On a rescue robot's elbows and knees, the outside of each cheek has an opening on the axis, and the driven cheek shows screw heads too. A cover must hide them, and come off for service.

Datum: the cheek's outer face.
- The cheek's end is round, 164 mm across, and flat out to 158 mm.
- On the axis it has an M16 × 1 through thread. The thinnest cheek is 6.5 mm thick there, with cables or a drive behind it.
- The screws' counterbores spread to 121 mm, and the heads lie at least 0.5 mm below the face.
- The joint's overall width should grow by less than 5 mm a side.
- Rain, grit and scraping along walls; no working load.
- One size fits every hinge: 16 a year.

A central thread is already there, so the cap carries its own stud and needs no screws that could be lost or scraped. The stud is M16 × 1 and 6.5 mm long, which goes as deep as the thread of the thinnest cheek without reaching the cables. A relief at its root lets the disc pull flat onto the cheek, and thread sealant keeps rain out. Relief, run-out and tip chamfer leave about 3.5 mm of full thread, three and a half turns, which is enough for a cap that bears no working load.

The disc is 152 mm across. It covers the screws with 15 mm to spare all round and ends 3 mm inside the edge of the flat. At 3.5 mm it is stiff enough to scrape along a wall, and within the 5 mm allowed.

Its face has no slot or key to gather dirt. It is turned by its rim, where 76 shallow flutes, 0.6 mm deep, give a hand or a strap wrench its hold. Disc and stud are turned in one piece from 6061-T6 and anodised.

The part in build123d (millimetres):

```python
"""Hinge cap."""

import math
from build123d import *

LEAD = 0.5  # lead-in chamfer
FLUTE_R, FLUTE_DEPTH = 8, 0.6
CAP_D, CAP_T, CAP_FLUTES, CAP_THREAD = 152, 3.5, 76, (16, 1, 6.5)
X, Y, Z = Vector(1, 0, 0), Vector(0, 1, 0), Vector(0, 0, 1)


def broken(points):
    """The corners of a section; a third number chamfers that corner."""
    corners = []
    for before, p, after in zip([points[-1], *points], points, [*points[1:], points[0]]):
        here = Vector(*p[:2])
        corners += [here + (Vector(*q[:2]) - here).normalized() * p[2] for q in (before, after)] if len(p) > 2 else [here]
    return [(c.X, c.Y) for c in corners]


def outline(points):
    """A closed sketch; a third number rounds that corner."""
    with BuildSketch() as sketch:
        turn = sum(a[0] * b[1] - a[1] * b[0] for a, b in zip(points, [*points[1:], points[0]]))
        Polygon(*(p[:2] for p in (points if turn > 0 else points[::-1])), align=None)
        for p in points:
            if len(p) > 2:
                fillet(sketch.vertices().sort_by_distance(Vector(*p[:2]))[0], p[2])
    return sketch.sketch


def pad(sketch, axis, start, end, mode=Mode.ADD):
    """Extrudes a sketch along x (drawn in y, z), y (drawn in x, z) or z."""
    plane = Plane.YZ.offset(start) if axis is X else Plane.XZ.offset(-start) if axis is Y else Plane.XY.offset(start)
    extrude(plane * sketch, abs(end - start), dir=axis * math.copysign(1, end - start), mode=mode)


def pocket(sketch, axis, start, end):
    pad(sketch, axis, start, end, Mode.SUBTRACT)


def turned(section):
    """Revolves a half section (r, z) about z."""
    revolve(Plane.XZ * outline(broken(section)), Axis.Z)


def thread_relief(m, pitch):
    """Radius and width of the undercut at a stud's shoulder."""
    return m / 2 - 0.75 * pitch, 1.6 * pitch


def stud_outline(m, pitch, length, shoulder):
    """Part of a half section: a thread that points to -z, from its tip to the shoulder."""
    root, relief = thread_relief(m, pitch)
    return [(m / 2, shoulder - length, 0.7 * pitch), (m / 2, shoulder - relief - m / 2 + root), (root, shoulder - relief), (root, shoulder)]


def fluted(d, count, start, end):
    """Shallow round flutes along a drum, which leave its ribs."""
    if count:
        with BuildSketch() as flutes, PolarLocations(d / 2 + FLUTE_R - FLUTE_DEPTH, count):
            Circle(FLUTE_R)
        pocket(flutes.sketch, Z, start, end)


def cap_section(d, thickness, thread):
    """A cap stands on z = 0 and screws in, with thread sealant, by a stud of its own."""
    return [(0, -thread[2]), *stud_outline(*thread, 0), (d / 2, 0), (d / 2, thickness, LEAD), (0, thickness)]


with BuildPart() as cap:
    turned(cap_section(CAP_D, CAP_T, CAP_THREAD))
    fluted(CAP_D, CAP_FLUTES, 0, CAP_T)

result = cap.part
```
